- Joins a servo's case to the next link of a small robot arm.
- Datum: the servo's output axis (x); y toward the link, z toward the servo's back.
- Case: 26 wide, y from -11.5 to 33, z ±11.5; the edges round its two sides are rounded by 2. M2 threads in both sides at y = -9 and 29.5, z = ±7.3.
- A horn turns on each side: hub 7.6 across, next to the case; disc 19 across, its inner face at x = 16.25.
- The link's flat end bolts on at y = 38 with M3 screws at x = ±6, z = ±4.5. Nobody can hold a nut there once the servo is in.
- Torque: 1.47 N m at stall.
- Quantity: 3,000 a year; handled by students.

One piece of 2 mm 5052-H32, laser-cut and bent, wraps the servo's back, both sides and the end toward the link.

The side flanges reach down to z = 4.2. That takes in the screws at 7.3 and stops 0.4 short of the horn's hub. Their outsides lie at x = 15.15, 1.1 inside the horn's disc. The 2.2 screw holes start only 1.1 from the bend, where bending would distort them, so they are drilled afterwards.

The end face has four 4.2 holes for self-clinching M3 nuts. Its inside lies at y = 36, which leaves 3 for the nuts' 1.5 heads.

That face is weakest across a row of nut holes, 22.3 - 2 x 4.2 = 13.9 wide: at stall, 1,470 / (13.9 x 2² / 6) = 159 MPa at most, below the sheet's yield of about 190. A short flap closes the other end, and the back has a slot and small openings. It is anodised green. Laser-cut edges are sharp, and students handle them: the flat blank is tumbled, which breaks its edges by about 0.3, before it is bent. The clinching nuts need holes with unbroken edges, so these four are cut at 3.4, which the tumbling widens to about 4.0 at the rims, and are drilled to 4.2 after it. The model shows these holes finished, and leaves out the small breaks of the other edges.

The model, in FreeCAD:

```python
"""Servo cradle."""

import math
import FreeCAD as App
import Part
from FreeCAD import Vector

SIDES = (1, -1)
T = 2
CLEAR = {2: 2.2, 2.5: 2.7, 3: 3.4, 4: 4.5, 5: 5.5, 6: 6.6}  # clearance holes
CLINCH_HOLE = 4.2  # for self-clinching nuts M3; cut at 3.4, and drilled to size after the tumbling, so that the edges are unbroken
SERVO_W, SERVO_YS, SERVO_H, SERVO_SCREW_YS, SERVO_SCREW_Z = 26, (-11.5, 33), 23, (-9, 29.5), 7.3
CRADLE_END, CRADLE_SIDE, CRADLE_INSIDE = 38, 5.3, SERVO_W + 0.3
CRADLE_NUTS = [(x, z) for z in (4.5, -4.5) for x in (-6, 6)]


def drill(sheet, d, *points):
    """Holes in a sheet that lies on the XY plane."""
    return sheet.cut([Part.makeCylinder(d / 2, T, Vector(x, y, 0)) for x, y in points])


def tongue(width, length, radius):
    """A flange that runs along y from the origin, with its far corners rounded."""
    sheet = Part.makeBox(width, length, T, Vector(-width / 2, 0, 0))
    corners = [e for e in sheet.Edges
               if abs(e.CenterOfMass.y - length) < 1e-6 and abs(abs(e.CenterOfMass.x) - width / 2) < 1e-6]
    return sheet.makeFillet(radius, corners)


def bend(at, way, width, t=T):
    """A bend that starts at a point of a sheet and leaves that way, and the placement of its flange, whose y runs on from the bend."""
    turn = math.degrees(math.atan2(-way[0], way[1]))
    start = App.Placement(Vector(at[0], at[1], 0), App.Rotation(Vector(0, 0, 1), turn))
    section = Part.Face(Part.makePolygon([Vector(x, 0, z) for x, z in (
        (-width / 2, 0), (width / 2, 0), (width / 2, t), (-width / 2, t), (-width / 2, 0))]))
    round_part = section.revolve(Vector(0, 0, -t), Vector(-1, 0, 0), 90)
    flange = start * App.Placement(Vector(0, t, -t), App.Rotation(Vector(1, 0, 0), -90))
    return round_part.transformed(start.toMatrix()), flange


def make_servo_cradle():
    """Its origin lies over the servo's axis, on the servo's back."""
    # The flat blank is tumbled before it is bent; the breaks of about 0.3 on its cut edges aren't drawn
    half, end, tail = CRADLE_INSIDE / 2 - T, CRADLE_END - 2 * T, SERVO_YS[0] - 1
    top, middle, long = SERVO_H / 2 - T, sum(SERVO_YS) / 2, SERVO_YS[1] - SERVO_YS[0]

    base = Part.makeBox(2 * half, end - tail, T, Vector(-half, tail, 0))
    centre = Vector(0, middle + 1, 0)
    slot_r = 2.4 / 2
    slot_y = 30 / 2 - slot_r
    slot = Part.makeBox(2 * slot_r, 2 * slot_y, T, Vector(-slot_r, -slot_y, 0)).fuse(
        [Part.makeCylinder(slot_r, T, Vector(0, s * slot_y, 0)) for s in SIDES])
    window = Part.makeBox(8, 8, T, Vector(-4, -4, 0))
    window = window.makeFillet(1, [e for e in window.Edges if abs(e.CenterOfMass.z - T / 2) < 1e-6])
    window = window.rotated(Vector(0, 0, 0), Vector(0, 0, 1), 45)
    base = base.cut(slot.fuse(window).removeSplitter().translated(centre))
    base = drill(base, 2.5, *[(x, centre.y + y) for x in (-5, 5) for y in (-8, 8)])

    parts = []
    for s in SIDES:
        round_part, side = bend((s * half, middle), (s, 0), long)
        outline = tongue(long, CRADLE_SIDE, 1.5)
        outline = drill(outline, CLEAR[2], *[(s * (middle - y), top - SERVO_SCREW_Z) for y in SERVO_SCREW_YS])
        parts += [round_part, outline.transformed(side.toMatrix())]

    round_part, face = bend((0, end), (0, 1), 2 * half)
    outline = tongue(2 * half, top + SERVO_H / 2 - 1, 2)
    outline = drill(outline, CLINCH_HOLE, *[(x, top - z) for x, z in CRADLE_NUTS])
    parts += [round_part, outline.transformed(face.toMatrix())]

    round_part, flap = bend((0, tail), (0, -1), 2 * half)
    parts += [round_part, tongue(2 * half, CRADLE_SIDE, 1.5).transformed(flap.toMatrix())]

    return base.multiFuse(parts).removeSplitter()


result = make_servo_cradle()
Part.show(result)
```
